- Closes the underside of a powder hopper and carries a sliding gate beneath it.
- Datum: the outlet's centre; the gate opens towards -x by 150 mm.
- Above: the hopper's neck, 220 mm square outside, stands on it for good. Its sheets end in a mouth of about 112 x 105 mm.
- Below: two channels with 35 mm flanges, 220 mm apart inside, from x = -515 to 155. They hang here with gate and actuator, about 25 kg, and must come off.
- A felt ring round the outlet is glued underneath.
- Two magnetic switches on top, at x = -255 and -405, y = -97, each with two M4 screws 44 mm apart. They must sense a magnet in the gate, 2 mm under this part, within 15 mm.
- An M6 earth stud. Nothing may rust. 40 a year.

The switches look through this plate, so it has to be thin and non-magnetic. At 5 mm of 304, the magnet is about 7 mm from the switch, half its range. The same steel suits the powder.

The plate is laser-cut and welded to the neck. It measures 670 x 290 mm, which covers the channels over their full length and out to the edge of their flanges. The window is 115 mm square, slightly larger than the hopper's mouth, so it leaves no ledge for powder.

Eight M8 bolts hold the channels, in rows at y = ±130. That is 20 mm outside the neck's wall, so a hexagon head turns freely beside it. Three pairs stand round the outlet, where the felt must be squeezed evenly, and one pair carries the actuator's end.

The switches screw into M4 threads in the plate. The earth stud screws into an M6 thread, and the nut on its lug locks it. A press fit would not hold it, since an M6 thread measures slightly less than 6 mm over its crests.

The model, in FreeCAD:

```python
"""Gate top."""

import FreeCAD as App
import Part
from FreeCAD import Vector

CLEAR = {3: 3.4, 4: 4.5, 5: 5.5, 6: 6.6, 8: 9, 10: 11, 12: 13.5, 16: 17.5, 20: 24}  # ISO 273
edge_break = 0.5  # at 45 degrees, on the cut edges that a hand or a lead meets; pieces up to 300 long are tumbled instead


def both(size, middle=0):
    return middle - size, middle + size


def grid(xs, ys):
    return [(x, y) for x in xs for y in ys]


gate_stroke = 150
gate_from = -515
gate_to = 155
gate_top_t = 5
gate_window = 115
gate_w = 220
channel_w = 35
gate_bolts = grid((-485, -132, 0, 132), both(gate_w / 2 + 20))
switch_y = -97
switch_xs = both(gate_stroke / 2, -330)
switch_screws = grid((0,), both(22))
gate_earth = (-455, -45)


def holes(points, d, depth):
    return [Part.makeCylinder(d / 2, depth, Vector(x, y, 0)) for x, y in points]


def block(xs, ys, zs):
    return Part.makeBox(xs[1] - xs[0], ys[1] - ys[0], zs[1] - zs[0], Vector(xs[0], ys[0], zs[0]))


def upright(edge):
    a, b = edge.Vertexes
    return abs(a.Z - b.Z) > 0.001


def break_edges(plate):
    """Those of these edges that lie in a plate's two faces."""
    return plate.makeChamfer(edge_break, [e for e in plate.Edges if not upright(e)])


part = block((gate_from, gate_to), both(gate_w / 2 + channel_w), (0, gate_top_t))
part = break_edges(part)

window = block(both(gate_window / 2), both(gate_window / 2), (0, gate_top_t))
window = window.makeFillet(8, [e for e in window.Edges if upright(e)])

cuts = [window]
cuts += holes(gate_bolts, CLEAR[8], gate_top_t)
cuts += holes([gate_earth], 6, gate_top_t)
for x in switch_xs:
    cuts += holes([(x + dx, switch_y + dy) for dx, dy in switch_screws], 4, gate_top_t)

result = part.cut(cuts)
Part.show(result)
```
